I need a dark trim ring for the front of a toy drone's camera. It hides the edge of the lens window and holds the window in front of the lens.

The ring sits in a round recess 12.3 mm wide and 1.15 mm deep, and shouldn't stand out of it. The floor of the recess has a 7.06 mm hole on the same axis. The clear window lies in that hole, 6.8 mm across and 0.5 mm thick, its front level with the recess floor. The lens glass behind it is 4.6 mm across and must not be covered.

A curved hood stands over the upper edge of the recess, so a small mark there will hardly be seen. There is no load beyond a fingertip. Quantity: 200,000 a year.

A ring this small only needs to look clean and give the window something to stick to. I mould it in dark ABS, 12.2 mm across and 1.05 mm thick. That leaves 0.05 mm all round in the recess and puts the face 0.1 mm below the rim. It is glued in.

The hole is 5.4 mm at the back, so it clears the 4.6 mm glass and overlaps the window by 0.7 mm all round for the adhesive. Toward the front it opens to 6.1 mm, which keeps the edge back from the view and lets the tool release.

The gate would leave a stub on the round edge, and 0.05 mm of clearance can't take one. So the edge has a flat cut 0.4 mm deep, and the gate is trimmed there. The ring is fitted with the flat upward, where the hood shades the gap.

The model, in CadQuery:

```python
"""Lens bezel."""

import cadquery as cq

ABS_WALL = 1.05
BEZEL_D = 12.2  # leaves 0.05 all round in the recess
BEZEL_FLAT = 0.4  # room for the gate's stub, under the upper hood
APERTURE_D = 5.4

bezel = (
    cq.Workplane("XZ")
    .polyline([(APERTURE_D / 2, 0), (BEZEL_D / 2, 0), (BEZEL_D / 2 - 0.03, ABS_WALL), (APERTURE_D / 2 + 0.35, ABS_WALL)])
    .close()
    .revolve(360, (0, 0, 0), (0, 1, 0))
)

flat = BEZEL_D / 2 - BEZEL_FLAT
bezel = bezel.cut(
    cq.Workplane("YZ")
    .polyline([(flat, 0), (BEZEL_D, 0), (BEZEL_D, ABS_WALL), (flat - 0.03, ABS_WALL)])
    .close()
    .extrude(BEZEL_D, both=True)
)

result = bezel
```
